Connects battery cells in series on a 48 V cart.
- Terminals: flat posts 22 mm across with M8 threads, 101 mm apart, both within a row and from row to row.
- The same link also feeds a control fuse from a contactor, again at 101 mm between M8 posts.
- On the battery, insulated pole screws cover 20 mm round each hole. The contactor and the control fuse have plain M8 hexagon screws, behind the 100 A main fuse and the isolator.
- Current: 86 A at full traction power.
- No fuse protects a short from one link to the next, and tools are used above the battery.
- The cells are clamped together, so the posts hardly move. Traces of acid are possible.
- 1,440 a year.

Every pair of posts is 101 mm apart, so a single straight link does for the whole battery and the control fuse too. It is copper, 25 mm wide and 3 mm thick, with round ends and two 9 mm holes.

The narrowest section, beside a hole, is 16 x 3 = 48 mm². At 86 A that is 1.8 A/mm², so the link stays cool. The 25 mm width covers the whole 22 mm post.

A dropped spanner is the real danger. The link is therefore tinned against corrosion, then coated with epoxy powder except on its contact faces; on the battery the moulded screw heads cover most of what stays bare. Between contactor and control fuse the plain screws leave a bare ring at each end, so the isolator must be off before a tool comes near that link; the isolator's own inlet stays live. Round ends and tumbled edges keep the coating from thinning at corners.

Laser cutting copes with 1,440 a year without a stamping die.

The part in CadQuery (millimetres):

```python
"""Cell link."""

import cadquery as cq

CLEAR = {3: 3.4, 4: 4.5, 5: 5.5, 6: 6.6, 8: 9, 10: 11, 12: 13.5, 16: 17.5}  # ISO 273 clearance holes
CELL_X = 101
TERMINAL_M = 8
LINK_W = 25
LINK_T = 3

pitch = CELL_X

result = (
    cq.Workplane("XY")
    .slot2D(pitch + LINK_W, LINK_W)
    .extrude(LINK_T)
    .faces(">Z")
    .workplane(origin=(0, 0, LINK_T))
    .pushPoints([(-pitch / 2, 0), (pitch / 2, 0)])
    .hole(CLEAR[TERMINAL_M])
)
```
